A hand-held duct cutter's blade, 2.8 mm thick with an 8.0 mm bore, turns on this part, which also ties the two frame halves together at the pivot. Taking the blade's mid-plane as zero, the rear half has an 8.0 mm bore and a hexagon pocket 10.3 mm across flats, its floor at −11.4 mm and its outer face at −15 mm. The front half has a blind 8 mm socket with its floor at +8 mm; an M5 screw comes through that floor and reaches −1.2 mm. The frame's faces beside the blade are at ±1.5 mm. Tightening the screw must not squeeze the blade. The blade loads the pivot with 5 kN, and 20,000 are needed a year.

The screw has to pull against something other than the blade. I make the shank 19.6 mm long, 0.2 mm more than the distance from the pocket's floor to the socket's floor. The screw then clamps the shank's end to the front half, and the head floats 0.2 mm off its seat.

The shank is 7.97 mm in diameter, for 0.03 mm of running play. An M5 thread leaves a wall of about 1.5 mm, so two shear planes of 30 mm² carry 5,000/60 = 83 MPa. That suits heat-treated 42CrMo4, which also resists wear from the blade.

It is cold headed with a hexagon of 10 mm across flats and 3.2 mm high, which the pocket keeps from turning and which stays below the outer face. The thread is 10.5 mm deep for 9.2 mm of screw. Diameter and length are ground after heat treatment, because both fits depend on them.

The model, in CadQuery:

```python
"""Pivot sleeve nut."""

import math

import cadquery as cq

PIVOT_D = 8
RUNNING_PLAY = 0.03
THREADS = {2.5: (0.45, 2.05, 2.9), 3: (0.5, 2.5, 3.4), 5: (0.8, 4.2, 5.5)}  # pitch, tap drill and clearance hole
SLEEVE_SEAT, SLEEVE_END, SLEEVE_AF, SLEEVE_HEAD, SLEEVE_TAPPED, SLEEVE_DRILLED = -11.6, 8, 10, 3.2, 10.5, 12.5
PIN_CHAMFER = 0.6


def tapped_hole(diameter, tapped, drilled):
    """A blind tapped hole along +z, with the drill's point."""
    drill = THREADS[diameter][1]
    return (
        cq.Workplane("XZ")
        .polyline([
            (0, 0),
            (diameter / 2, 0),
            (diameter / 2, tapped),
            (drill / 2, tapped),
            (drill / 2, drilled),
            (0, drilled + 0.3 * drill),
        ])
        .close()
        .revolve(360, (0, 0, 0), (0, 1, 0))
    )


sleeve = (
    cq.Workplane("XY", origin=(0, 0, SLEEVE_SEAT))
    .circle((PIVOT_D - RUNNING_PLAY) / 2)
    .extrude(SLEEVE_END - SLEEVE_SEAT)
    .faces(">Z")
    .edges()
    .chamfer(PIN_CHAMFER)
)

head = (
    cq.Workplane("XY", origin=(0, 0, SLEEVE_SEAT))
    .polygon(6, SLEEVE_AF / math.cos(math.pi / 6))
    .extrude(-SLEEVE_HEAD)
)

hole = (
    tapped_hole(5, SLEEVE_TAPPED, SLEEVE_DRILLED)
    .rotate((0, 0, 0), (1, 0, 0), 180)
    .translate((0, 0, SLEEVE_END))
)

result = sleeve.union(head).cut(hole)
```
